The spinning beater of a combat robot sits on this shaft, which turns with it at 10,800 rpm. Distances are in mm from the robot's middle, equal on both sides.
- Bearings: hexagon bore 12.74 across flats, from 103.4 to 111.3, in rails whose outer faces are at 114.5.
- Beater carriers, collars and a belt pulley: hexagon bores 12.8 across flats. The outermost carriers end at 89.
- A hit can put 25 kN on the beater's middle.
- The shaft is pulled out sideways by hand to change a belt. It may stand out to 150.
- Bent shafts are replaced between fights, so a spare must be cheap.
- One a year, plus spares.

Every bore on the shaft fits a 12.7 mm hexagon, so plain hexagon bar does the whole job, with no keyways or steps to start a crack.

A full hit sends 12.5 kN to each bearing, 18.4 mm outside the carrier: 230 N m, or about 1,000 N/mm² in this section. No ordinary bar of this size is sure to stay straight. 42CrMo4 raises the hit it survives, and the rest is left to the spare. That is a reason to keep the work to sawing, facing and chamfering.

At 257 mm long it stands 14 mm out of each rail, enough to grip. The ends are chamfered at 45 degrees down to 12.3 mm, less than the width across flats, so that the corners find their way into the bores.

The model, in FreeCAD:

```python
"""Weapon shaft."""

import math

import FreeCAD as App
import Part
from FreeCAD import Vector

HEX = 12.7  # 1/2 in hexagon shafting
SHAFT_L, SHAFT_END_D, SHAFT_CHAMFER = 257, 12.3, 2


def hexagon(flats, z):
    """Hexagon face at height z, with a corner on +x."""
    radius = flats / 2 / math.cos(math.pi / 6)
    points = [
        Vector(radius * math.cos(i * math.pi / 3), radius * math.sin(i * math.pi / 3), z)
        for i in range(6)
    ]
    return Part.Face(Part.makePolygon(points + points[:1]))


def turned(section):
    """Revolves a section of (radius, z) about z."""
    points = [Vector(x, 0, z) for x, z in section]
    face = Part.Face(Part.makePolygon(points + points[:1]))
    return face.revolve(Vector(0, 0, 0), Vector(0, 0, 1), 360)


r, end, c = SHAFT_END_D / 2, SHAFT_L / 2, SHAFT_CHAMFER
part = turned([(0, -end), (r, -end), (r + c, c - end), (r + c, end - c), (r, end), (0, end)])
part = part.common(hexagon(HEX, -end).extrude(Vector(0, 0, SHAFT_L)))

result = part.removeSplitter()
Part.show(result)
```
